Seal the lid of a motor's wiring box against dust and splashes. Angles and radii count from the motor's axis, the angles anticlockwise as seen from the shaft end. The lid is a flat steel sector from radius 28 to 68 mm and from 8° to 102°, with 3 mm corners. The box's rim is flat and 4 mm wide inside that outline. It widens at two screw bosses, 12 mm wide, at radius 60 on 14° and 96°. It also widens at the cable entry, where a boss 25 mm wide at 70° reaches in to radius 59. Two blind core holes, 4 mm wide, open in the face of that boss at radius 64, on 61.5° and 78.5°. Round each M4 screw stands a cast stop, 7 mm in diameter and 2 mm high, on which the lid comes to rest. Installers open the box once or twice, so the seal must stay with the lid. The body reaches about 90 °C. We need 12,000 a year.

The stops fix the closed gap at 2 mm, so the seal has to be thicker than that and soft enough for two screws to close. I use 3 mm foam: it is squeezed by a third, and the stops keep anyone from crushing it further. It is closed-cell EPDM, because open cells would soak up splashes. Foam and adhesive must both be rated for at least 100 °C, as the body reaches 90 °C.

It is one flat frame, die cut from adhesive-backed sheet, and the adhesive holds it to the lid when the box is opened. The cable entry makes the frame handed, so the adhesive must be on the lid's side, which is z = 0 in the program. The outside follows the lid. The inside follows the rim, including the bosses at the screws and the cable entry, so the foam covers all of the rim's width and none hangs into the splice room. At the two core holes it still seals on the 2 mm of rim outside them. Inner corners have a 1.5 mm radius.

Two holes let the stops through to the steel. Foam between stop and lid would leave the gap undefined. With holes of 7 mm, the same as the stops, a frame cut or stuck slightly off would trap foam there. So the holes are 8 mm; that gives 0.5 mm of play all round and leaves 2 mm of foam to the bosses' edges.

CAD program (CadQuery, mm):

```python
"""Box gasket.

The motor's axis is the z axis; z = 0 is the adhesive face, on the lid, and z runs toward the box.
"""

import math

import cadquery as cq

CONDUIT_ANGLE = 70
CONDUIT_TOP = 73
CONDUIT_PAD = (30, 31.5)
CONDUIT_DEPTH = 14
BOX_ANGLES = (8, 102)
BOX_RADII = (28, 68)
BOX_LAND = 4
BOX_SCREW_R = 60
BOX_SCREW_ANGLES = (14, 96)
BOX_STOP_D = 7
BOX_STOP_PLAY = 0.5  # all round each stop, so that no foam is trapped between it and the lid
BOX_GASKET_T = 3


def polar(radius, angle):
    a = math.radians(angle)
    return (radius * math.cos(a), radius * math.sin(a))


def box_outline(inset=0, corner=3):
    """The wiring box cover's sector, or one that lies so far inside it."""
    first, last = BOX_ANGLES
    middle = (first + last) / 2
    inner, outer = BOX_RADII[0] + inset, BOX_RADII[1] - inset
    inner_turn = math.degrees(math.asin(inset / inner))
    outer_turn = math.degrees(math.asin(inset / outer))
    sector = (
        cq.Workplane("XY")
        .moveTo(*polar(inner, first + inner_turn))
        .lineTo(*polar(outer, first + outer_turn))
        .threePointArc(polar(outer, middle), polar(outer, last - outer_turn))
        .lineTo(*polar(inner, last - inner_turn))
        .threePointArc(polar(inner, middle), polar(inner, first + inner_turn))
        .close()
        .extrude(BOX_GASKET_T)
    )
    if corner:
        sector = sector.edges("|Z").fillet(corner)
    return sector


def box_opening():
    """Inside the cover's land, less the bosses of its screws and of the conduit entry."""
    opening = box_outline(BOX_LAND, corner=0)
    boss = cq.Workplane("XY").center(BOX_SCREW_R + 5, 0).slot2D(10 + 12, 12).extrude(BOX_GASKET_T)
    for angle in BOX_SCREW_ANGLES:
        opening = opening.cut(boss.rotate((0, 0, 0), (0, 0, 1), angle))
    conduit = (
        cq.Workplane("XY")
        .center(CONDUIT_TOP, 0)
        .rect(2 * CONDUIT_DEPTH, CONDUIT_PAD[0] - 5)
        .extrude(BOX_GASKET_T)
        .rotate((0, 0, 0), (0, 0, 1), CONDUIT_ANGLE)
    )
    opening = opening.cut(conduit)

    # the bosses' round ends run smoothly into their flanks: no corner to round there
    turn = math.degrees(math.atan2(6, BOX_SCREW_R))
    smooth = [
        polar(math.hypot(BOX_SCREW_R, 6), angle + side * turn)
        for angle in BOX_SCREW_ANGLES
        for side in (-1, 1)
    ]
    return (
        opening.edges("|Z")
        .filter(lambda e: all(math.dist((e.Center().x, e.Center().y), p) > 0.1 for p in smooth))
        .fillet(1.5)
    )


screw_holes = (
    cq.Workplane("XY")
    .pushPoints([polar(BOX_SCREW_R, angle) for angle in BOX_SCREW_ANGLES])
    .circle(BOX_STOP_D / 2 + BOX_STOP_PLAY)
    .extrude(BOX_GASKET_T)
)

gasket = box_outline().cut(box_opening()).cut(screw_holes)

result = gasket
```
